An exhaust tail pipe must come off its silencer for repair. This piece joins the two.

From the pipe's axis:

- In front: the silencer's outlet, with two M10 threads 64 mm to the left and right, and a 1 mm metal gasket with an 83 mm bore.
- Behind: a stainless pipe, 89 mm outside and 83 mm inside, whose end is welded to the piece.
- Screw heads, 16 mm across flats, must clear pipe and weld.
- The pipe has no other support. It weighs 9 kg with its lagging, centred 300 mm behind the joint; allow three times its weight for bumps.
- Hot exhaust gas inside, rain outside.
- Quantity: 20 a year.

With only two screws, the shape is a round disc with an ear on each side: 113 mm across the disc and 172 mm over the ears. The 83 mm bore continues the pipe's inside, so there is no step in the gas, and the pipe's end butts on the back face for welding.

Because the screws lie level, the hanging pipe pries about the disc's lower edge, 56 mm below the axis. Three times 9 kg at 300 mm is 79 N m, so the two screws share 1.4 kN, little for M10.

I cut it by laser from 8 mm stainless 304, the same steel family as the pipe, so it welds readily and needs no paint. The holes are 11 mm. A screw head's corner stays about 10 mm from the pipe, which leaves room for the weld.

The model, in FreeCAD:

```python
"""Pipe flange."""

import math

import FreeCAD as App
import Part
from FreeCAD import Vector

PIPE_D = 89
PIPE_WALL = 3
PIPE_FLANGE_T = 8
PIPE_SCREW_Y = 64


def exhaust_flange(hole_d, d=PIPE_D, wall=PIPE_WALL, screw_y=PIPE_SCREW_Y, t=PIPE_FLANGE_T):
    r = d / 2 + 12
    ear_r = 44 / 2
    y = math.sqrt(r**2 - ear_r**2)  # where the ears meet the round middle

    def line(y1, z1, y2, z2):
        return Part.LineSegment(Vector(0, y1, z1), Vector(0, y2, z2)).toShape()

    def arc(y1, z1, y2, z2, y3, z3):
        return Part.Arc(Vector(0, y1, z1), Vector(0, y2, z2), Vector(0, y3, z3)).toShape()

    outline = Part.Wire([
        line(y, ear_r, screw_y, ear_r),
        arc(screw_y, ear_r, screw_y + ear_r, 0, screw_y, -ear_r),
        line(screw_y, -ear_r, y, -ear_r),
        arc(y, -ear_r, 0, -r, -y, -ear_r),
        line(-y, -ear_r, -screw_y, -ear_r),
        arc(-screw_y, -ear_r, -screw_y - ear_r, 0, -screw_y, ear_r),
        line(-screw_y, ear_r, -y, ear_r),
        arc(-y, ear_r, 0, r, y, ear_r),
    ])
    plate = Part.Face(outline).extrude(Vector(-t, 0, 0))

    holes = [
        Part.makeCylinder(radius, t + 2, Vector(-t - 1, pos, 0), Vector(1, 0, 0))
        for radius, pos in (
            (d / 2 - wall, 0),
            (hole_d / 2, screw_y),
            (hole_d / 2, -screw_y),
        )
    ]
    return plate.cut(holes)


flange = exhaust_flange(11)

result = flange
Part.show(result)
```
